Design the piece that holds a stepper motor in line with a reducer. Measure from the reducer's rear face.

The reducer has a centring boss 67 mm across and 6 high, a 107 mm flange, and eight M5 through-screws on a 96 mm circle. Its 10 mm input shaft stands out 21 mm.

The motor is 56.4 mm square, with a 38.1 mm pilot, an 8 mm shaft 21 long, and four M4 screws on a 47.14 mm square. It gives 2.3 N·m and hangs with its 1.1 kg from your part.

A jaw coupling, 25 mm across and 30 long with a 10 mm clamp hub at each end, joins the shafts. It must stay 8 mm or more from both faces. The motor must come out without disturbing the reducer. Everything goes into a 108 mm bore, inside a sealed housing. Yearly need: 600.

Concentricity matters more than strength here, so both pilots are turned about one axis from 6061 bar. The outside is then milled square, and the part is drilled and anodised.

The length is 47 mm: the 30 mm coupling with 8.5 mm at each end. The motor's shaft then reaches to 26 mm from the reducer and fills its clamp hub, which lies from 28.5 to 38.5 mm.

The bore is 38.1 mm right through to the reducer's recess. The 25 mm coupling half passes it, so the motor pulls out with its hub still clamped on.

The flange is 107 mm across and 10 thick. Above it the body is cut to a 58 mm square with 4 mm corners, which leaves about 11 mm between it and the heads of the reducer's screws. Four M4 threads, 9 deep, take the motor.

The model, in build123d:

```python
"""Shoulder adapter."""

import math
from build123d import *

Z_ELBOW_OUT = 330
PITCH = {2.5: 0.45, 3: 0.5, 4: 0.7, 5: 0.8, 6: 1, 8: 1.25}
CLEAR = {2.5: 2.9, 3: 3.4, 4: 4.5, 5: 5.5, 6: 6.6, 8: 9}  # ISO 273, medium
DRILL_POINT = 140
LEAD_IN = 0.5


def circle_of(count, diameter, first=0):
    """Points evenly spaced on a bolt circle."""
    return [polar(diameter / 2, first + 360 * k / count) for k in range(count)]


def polar(radius, angle):
    return (radius * math.cos(math.radians(angle)), radius * math.sin(math.radians(angle)))


def corners(x, y, centre=(0, 0)):
    return [(centre[0] + i * x, centre[1] + j * y) for i, j in ((1, 1), (-1, 1), (-1, -1), (1, -1))]


def eased(*points):
    """A turned profile (r, z); a third number cuts that corner by so much."""
    out = []
    for before, here, after in zip(points[-1:] + points[:-1], points, points[1:] + points[:1]):
        for other in (before, after) if len(here) == 3 else ():
            share = here[2] / math.dist(here[:2], other[:2])
            out.append((here[0] + (other[0] - here[0]) * share, here[1] + (other[1] - here[1]) * share))
        out += [here] if len(here) == 2 else []
    return out


REDUCER_25 = dict(out=63, body=86, flange=107, pilot=67, centre=20, seat=29, back=39, bolts=(8, 5, 96), out_bolts=(6, 6, 50), plate=10)
PILOT_L = 6
ADAPTER_W, ADAPTER_H, ADAPTER_CORNER = 58, 47, 4
NEMA_23 = dict(side=56.4, length=76, holes=47.14, pilot=38.1, shaft=8, shaft_l=21)
BRACKET_SCREWS = (-16, 16)
Z_BRACKET_SCREWS = 404


def turned(profile, mode=Mode.ADD):
    with BuildSketch(Plane.XZ) as section:
        Polygon(*profile, align=None)
    revolve(section.sketch, Axis.Z, mode=mode)


def top(z, points):
    return [Pos(x, y, z) for x, y in points]


def facing(way, *points):
    """Places whose z axis points along way."""
    return [Plane(point, z_dir=way).location for point in points]


def holes(places, *steps, point=False, lead_in=0):
    """Stepped holes (diameter, depth) that go in against each place's z axis."""
    profile, depth = [(0, 0)], 0
    for diameter, to in steps:
        profile += [(diameter / 2, -depth), (diameter / 2, -to)]
        depth = to
    if lead_in:
        profile[1:2] = [(steps[0][0] / 2 + lead_in, 0), (steps[0][0] / 2, -lead_in)]
    profile.append((0, -depth - point * steps[-1][0] / 2 / math.tan(math.radians(DRILL_POINT / 2))))
    cutter = Solid.revolve(Face(Wire.make_polygon([(r, 0, z) for r, z in profile])), 360, Axis.Z)
    with Locations(*places):
        add(cutter, mode=Mode.SUBTRACT)


def tapped(places, size, depth):
    holes(places, (size, depth), (round(size - PITCH[size] + 0.001, 2 if size < 3 else 1), depth + 2 * PITCH[size]), point=True)


def bolt_circle(bolts, turn=0.5):
    count, _, diameter = bolts
    return circle_of(count, diameter, turn * 360 / count)


def cut_rectangle(width, height, corner, centre=(0, 0)):
    with BuildSketch() as outline:
        with Locations(centre):
            Rectangle(width, height)
        chamfer(outline.vertices(), corner)
    return outline.sketch


def adapter_profile(reducer):
    return eased((reducer["pilot"] / 2, 0, LEAD_IN), (reducer["flange"] / 2, 0, 0.3), (reducer["flange"] / 2, ADAPTER_H),
                 (NEMA_23["pilot"] / 2, ADAPTER_H, LEAD_IN), (NEMA_23["pilot"] / 2, PILOT_L + 0.5), (reducer["pilot"] / 2, PILOT_L + 0.5))


def motor_holes(frame):
    return corners(frame["holes"] / 2, frame["holes"] / 2)


reducer = REDUCER_25
bracket = False

with BuildPart() as part:
    turned(adapter_profile(reducer))
    with BuildSketch(Plane.XY.offset(reducer["plate"])):
        Circle(reducer["flange"])
        add(cut_rectangle(ADAPTER_W, ADAPTER_W, ADAPTER_CORNER), mode=Mode.SUBTRACT)
    extrude(amount=ADAPTER_H, mode=Mode.SUBTRACT)
    holes(top(reducer["plate"], bolt_circle(reducer["bolts"])), (CLEAR[reducer["bolts"][1]], reducer["plate"]))
    tapped(top(ADAPTER_H, motor_holes(NEMA_23)), 4, 9)
    if bracket:
        tapped(facing((1, 0, 0), *[(ADAPTER_W / 2, y, Z_BRACKET_SCREWS - Z_ELBOW_OUT - reducer["back"]) for y in BRACKET_SCREWS]), 4, 7.5)

result = part.part
```
